- Datum: the underside of a steel yoke at a robot's shoulder; depths are measured down the arm's axis.
- Job: hang the arm from the yoke through two bearings, and take the twist servo's torque.
- Yoke: 4 mm thick, with four M4 screws, 10 mm long, on a 32 mm circle.
- Bearings: bore 25, inner ring 28.8 outside, at depths 8 to 15 and 22 to 29. Their housing, 47 across, begins at depth 8 and turns with the arm.
- Servo: output face at depth 31, four M2 threads on a 16 mm circle. The screw heads are 3.8 mm and must be reached from above.
- Loads: 28 N m bending if the arm is blocked and the shoulder drive gives its peak; 4.4 N m torque.
- 40 a year.

The piece is round, and its bearing seats must be true to each other, so I turn it from 6061-T6 bar in one clamping and part it off. The holes are drilled and tapped in a jig, then it is anodised.

The flange is 42 mm across and 6 mm thick, exactly the length of M4 screw that comes through the yoke. Below it a 28 mm collar touches only the inner ring, and keeps the flange 2 mm off the turning housing.

The spigot is 24.97 mm, so the bearings slide on and are bonded. It ends in a 3 mm floor that bolts to the servo.

The bore is 20.5 mm because the M2 heads span 19.8 mm and the driver has to follow them down. That leaves a 2.2 mm wall. Bending of 28 N m over 834 mm³ is only 34 MPa, so access sets the bore and strength does not.

CAD program (CadQuery, mm):

```python
"""Twist hub.

z = 0 is the shoulder's centre. The yoke's underside, from which depths are measured, is at z = -37, and depth runs toward -z.
"""

import cadquery as cq

CLEAR = {2: 2.4}
LEAD_IN = 0.5

BEARINGS = {"6805": (25, 28.8, 37, 7)}  # bore, inner ring, outside, width
FIT = 0.03
HORN_CIRCLE = 16
TWIST = -68
TWIST_TOP, TWIST_FLANGE, TWIST_FLANGE_T, TWIST_CIRCLE, TWIST_BORE, TWIST_FLOOR = -37, 42, 6, 32, 20.5, 3
TWIST_BEARINGS = (-52, -66)


def twist_hub_profile():
    bore, ring, _, wide = BEARINGS["6805"]
    r, end, stop, under = (bore - FIT) / 2, TWIST, TWIST_BEARINGS[0] + wide, TWIST_TOP - TWIST_FLANGE_T
    return [
        (r - LEAD_IN, end),
        (r, end + LEAD_IN),
        (r, stop),
        (ring / 2 - 0.4, stop),
        (ring / 2 - 0.4, under),
        (TWIST_FLANGE / 2, under),
        (TWIST_FLANGE / 2, TWIST_TOP),
    ]


def make_twist_hub():
    end = TWIST
    hub = (
        cq.Workplane("XZ")
        .polyline([
            (0, end),
            *twist_hub_profile(),
            (TWIST_BORE / 2, TWIST_TOP),
            (TWIST_BORE / 2, end + TWIST_FLOOR),
            (0, end + TWIST_FLOOR),
        ])
        .close()
        .revolve(360, (0, 0, 0), (0, 1, 0))
    )
    horn_holes = (
        cq.Workplane("XY", origin=(0, 0, end))
        .polarArray(HORN_CIRCLE / 2, 45, 360, 4)
        .circle(CLEAR[2] / 2)
        .extrude(TWIST_FLOOR)
    )
    flange_holes = (
        cq.Workplane("XY", origin=(0, 0, TWIST_TOP))
        .polarArray(TWIST_CIRCLE / 2, 45, 360, 4)
        .circle(4 / 2)
        .extrude(-TWIST_FLANGE_T)
    )
    return hub.cut(horn_holes, clean=False).cut(flange_holes, clean=False)


result = make_twist_hub()
```
